The free side of a camera cradle turns on a short pin. Take the inner face of the cradle's 6 mm ABS side plate as zero and measure towards the bearing.

- Bearing: 6.35 mm bore, occupying 8.1 to 12.8 mm. The pin slides in during assembly.
- A bought spacer, 6.5 mm bore, 9.5 mm outside and 3.18 mm long, rides on the pin beside the bearing, with 0.3 mm of end play.
- Fixing: one 6-32 screw, 11.1 mm long, through the plate on the axis. The pin must be held still from the side while it is tightened.
- The soft plate must not be dented, and the pin must stay square to it.
- Load: 5 N radial at the bearing.
- 1,500 pieces a year.

A plain pin would dig into the ABS and lean, so this one has a wide collar. After the bearing, the end play and the spacer, 4.6 mm is left for it. I turn the part from 1/2 inch hexagon bar in 6061 aluminium and leave the collar hexagonal: it takes a spanner and bears on the plate with about 110 mm².

The journal is 6.33 mm, 0.02 mm under the bearing's bore, so it slides in. The whole pin is 12.7 mm long, which ends it just inside the bearing's far face.

The screw reaches 5.1 mm past the plate. The thread is 7 mm deep and the tap drill goes to 9.5 mm, so the screw cannot bottom before it clamps.

Bending is slight: 5 N at 5.9 mm from the collar gives about 1.3 MPa, even where the thread hollows the journal.

CAD program (CadQuery, mm):

```python
"""Stub axle. z = 0 is the pin's free end; the collar meets the plate's inner face at z = 12.7."""

import math

import cadquery as cq

THREAD = 3.5
TAP_DRILL = 2.7
EDGE = 0.3                      # chamfer on turned pieces
TILT_BORE = 6.35
AXLE_D = TILT_BORE - 0.02
AXLE_L, AXLE_THREAD, AXLE_DRILL = 12.7, 7.0, 9.5
COLLAR_AF, COLLAR_D, COLLAR_L, COLLAR_EDGE = 12.7, 14.8, 4.6, 1.2


def rod(diameter, length, edge=EDGE):
    return (
        cq.Workplane("XY")
        .circle(diameter / 2)
        .extrude(length)
        .edges("%CIRCLE")
        .chamfer(edge)
    )


hexagon = (
    cq.Workplane("XY")
    .polygon(6, COLLAR_AF / math.cos(math.pi / 6))
    .extrude(AXLE_L)
)

axle = (
    rod(COLLAR_D, COLLAR_L, COLLAR_EDGE)
    .translate((0, 0, AXLE_L - COLLAR_L))
    .intersect(hexagon)
    .union(rod(AXLE_D, AXLE_L))
    .faces(">Z").workplane(origin=(0, 0, AXLE_L))
    .hole(THREAD, AXLE_THREAD)
    .faces(">Z").workplane(origin=(0, 0, AXLE_L))
    .hole(TAP_DRILL, AXLE_DRILL)
)

result = axle
```
